- Each side of a robot's head has a round ear: a domed cover disc that hides the helmet's screws. This part is the visible border round that disc, and the disc rests on it.
- Datum: floor of the round pocket in the helmet, on its axis.
- Pocket: 92.5 across and 8 deep. The helmet's seam crosses it near the middle, and the rear half must still come off rearward.
- Cover disc: 82 across, with an edge 7 high. Its single screw, 20 off the axis, passes through a boss that stands on the pocket's floor.
- Keep the middle free to a diameter of 60 for screw heads and the disc's boss.
- The disc is taken off for service; the border stays on.
- Load: the part of one 2.9 tapping screw's pull that the boss doesn't take, and knocks in passing.
- 40 a year, painted in its own colour.

This is a plain ring with a step inside. It could be turned, but a solid bar 92 across would mostly become chips. Printed in resin, it takes the same paint as the rest of the head.

The outside is 92, so 0.25 is left all round in the pocket. It is bonded to the front half of the helmet only, so the rear half still comes off. At 10 high it stands 2 proud of the helmet and reads as a border. A chamfer of 1.5 takes the sharpness off its outer edge.

A ledge 3 thick reaches inward to a diameter of 74 and carries the disc's edge. It lies on the pocket's floor, so what the disc presses on it goes straight down. With the disc's edge 7 high, disc and border end level.

The bore above the ledge is 82.3, which leaves the disc 0.15 all round, so it slides out once its screw is undone. Level with the border, it gives fingers no hold: draw it out with a small suction cup, set on the dome clear of the screw's hole. The ring is the same all round, so one piece serves both ears.

CAD program (OpenSCAD, mm):

```openscad
// Ear rim.

$fn = 180;

LEAD_IN = 0.4;
EAR_Y = 118;
EAR_FLOOR = 110;
EAR_RIM = 92;
EAR_DISC = 82;
EAR_LEDGE = 3;

high = EAR_Y - EAR_FLOOR + 2;
chamfer = 1.5;

module rim() {
    inner = EAR_DISC / 2 - 4;
    outer = EAR_RIM / 2;
    seat = (EAR_DISC + 0.3) / 2;

    rotate_extrude()
        polygon([
            [inner, 0],
            [outer - LEAD_IN, 0],
            [outer, LEAD_IN],
            [outer, high - chamfer],
            [outer - chamfer, high],
            [seat + LEAD_IN, high],
            [seat, high - LEAD_IN],
            [seat, EAR_LEDGE],
            [inner, EAR_LEDGE]
        ]);
}

rim();
```
